This part is the Type N female end of a 50 ohm coaxial device and also its end closure.

Datum is the end face of an inner cartridge, 14.44 mm in diameter; positive is outward.
- Cartridge: clamped by your part at 0 with 1.4 kN, and guided by it.
- Barrel: bore M18 x 1, outside 20.0 mm, ends at +0.8. It must not be clamped; leave 0.2 mm.
- PTFE insulator and washer: 10.1 mm in diameter, pressed in, filling 0 to +8.0.
- Centre socket: 3.04 mm in diameter, tip at +15.47.
- Port: reference plane 5.22 mm behind that tip, rim 9.15 mm ahead of the plane, bore 8.08 mm at the plane and 8.6 at the mouth, thread 5/8-24 UNEF, line bore 7.00 mm.
- Mating nut: front counterbore 16 mm at least and 4.1 mm deep, reaching about 10.2 mm behind the rim.

A cable may pull 100 N sideways at the thread. Used indoors and out; 20,000 a year.

The socket's tip fixes the reference plane at +10.25 and the rim at +19.4. I turn the body from brass bar in two chuckings and nickel plate it.

A 20.3 mm flange faces the barrel at +1.0, leaving the 0.2 mm gap. Behind it an 8 mm M18 spigot, bored 14.5 mm, guides 7 mm of the cartridge. The thread relief, 16.6 mm across, is the thinnest wall that carries the clamp, at 1.05 mm. The clamp gives 27 MPa there, and 100 N on a 15 mm lever adds 8.

The insulator's seat is 10.0 mm, for 0.1 mm of interference, and ends in a step at +8.0 that stops the washer. Cartridge seat and insulator seat are bored in one chucking, so they share an axis. The step, the reference plane and the rim are held to ± 0.02 mm.

Outside, the port's thread ends in a 14.5 mm relief. The neck behind it is 15.7 mm, so a mating nut's counterbore passes over it.

CAD program (OpenSCAD, mm):

```openscad
// Female body. z = 0 is the flange's face toward the barrel, 1.0 mm outward of the datum (the cartridge's end face); +z points outward.

$fn = 96;

N_THREAD = 15.875;
LINE_BORE = 7.0;
PORT_MOUTH = 8.6;
PORT_D = 8.08;
PORT_DEPTH = 9.15;
EDGE = 0.3;
SMALL_EDGE = 0.1;
SPAN = 18.0;
FLANGE_D = 20.3;
FLANGE_L = 2.4;
SPIGOT_THREAD = 18.0;
SPIGOT_L = 8.0;
SPIGOT_RELIEF_D = 16.6;
SPIGOT_RELIEF_L = 2.0;
SPIGOT_LEAD = 0.7;
CARRIER_SEAT = 14.5;
BEAD_SEAT = 10.0;
FEMALE_L = 18.4;
NOSE_D = 14.0;
NOSE_L = 1.3;
THREAD_END = 5.4;
RELIEF_D = 14.5;
NECK_START = 7.6;
NECK_D = 15.7;
BEAD_L = 6.5;
WASHER_T = 1.5;
CARRIER_L = 16.0;
FLOOR = (SPAN - CARRIER_L) / 2;  // from the flange's seat to the cartridge's end
SEAT_END = BEAD_L + WASHER_T - FLOOR;

// Profiles are lists of [diameter, z]
SPIGOT = [
    [SPIGOT_THREAD - 2 * SPIGOT_LEAD, -SPIGOT_L],
    [SPIGOT_THREAD, SPIGOT_LEAD - SPIGOT_L],
    [SPIGOT_THREAD, -SPIGOT_RELIEF_L],
    [SPIGOT_RELIEF_D, -SPIGOT_RELIEF_L],
    [SPIGOT_RELIEF_D, 0],
    [FLANGE_D - 2 * SMALL_EDGE, 0],
    [FLANGE_D, SMALL_EDGE]
];
SEATS = [
    [CARRIER_SEAT + 2 * EDGE, -SPIGOT_L],
    [CARRIER_SEAT, EDGE - SPIGOT_L],
    [CARRIER_SEAT, -FLOOR],
    [BEAD_SEAT + EDGE, -FLOOR],
    [BEAD_SEAT, EDGE - FLOOR],
    [BEAD_SEAT, SEAT_END],
    [LINE_BORE, SEAT_END]
];
FLANGE = [
    [FLANGE_D, FLANGE_L - EDGE],
    [FLANGE_D - 2 * EDGE, FLANGE_L]
];
RELIEF = [
    [NECK_D, FEMALE_L - NECK_START],
    [RELIEF_D, FEMALE_L - NECK_START + (NECK_D - RELIEF_D) / 2],
    [RELIEF_D, FEMALE_L - THREAD_END - (N_THREAD - RELIEF_D) / 2],
    [N_THREAD, FEMALE_L - THREAD_END]
];
NOSE = [
    [N_THREAD, FEMALE_L - NOSE_L - (N_THREAD - NOSE_D) / 2],
    [NOSE_D, FEMALE_L - NOSE_L],
    [NOSE_D, FEMALE_L - EDGE],
    [NOSE_D - 2 * EDGE, FEMALE_L]
];
PORT = [
    [LINE_BORE, FEMALE_L - PORT_DEPTH],
    [PORT_D, FEMALE_L - PORT_DEPTH],
    [PORT_MOUTH, FEMALE_L - EDGE],
    [PORT_MOUTH + 2 * EDGE, FEMALE_L]
];

outside = concat(SPIGOT, FLANGE, [[NECK_D, FLANGE_L]], RELIEF, NOSE);
inside = concat(SEATS, PORT);

module body() {
    profile = concat(outside, [for (i = [len(inside) - 1 : -1 : 0]) inside[i]]);
    rotate_extrude()
        polygon([for (p = profile) [p[0] / 2, p[1]]]);
}

body();
```
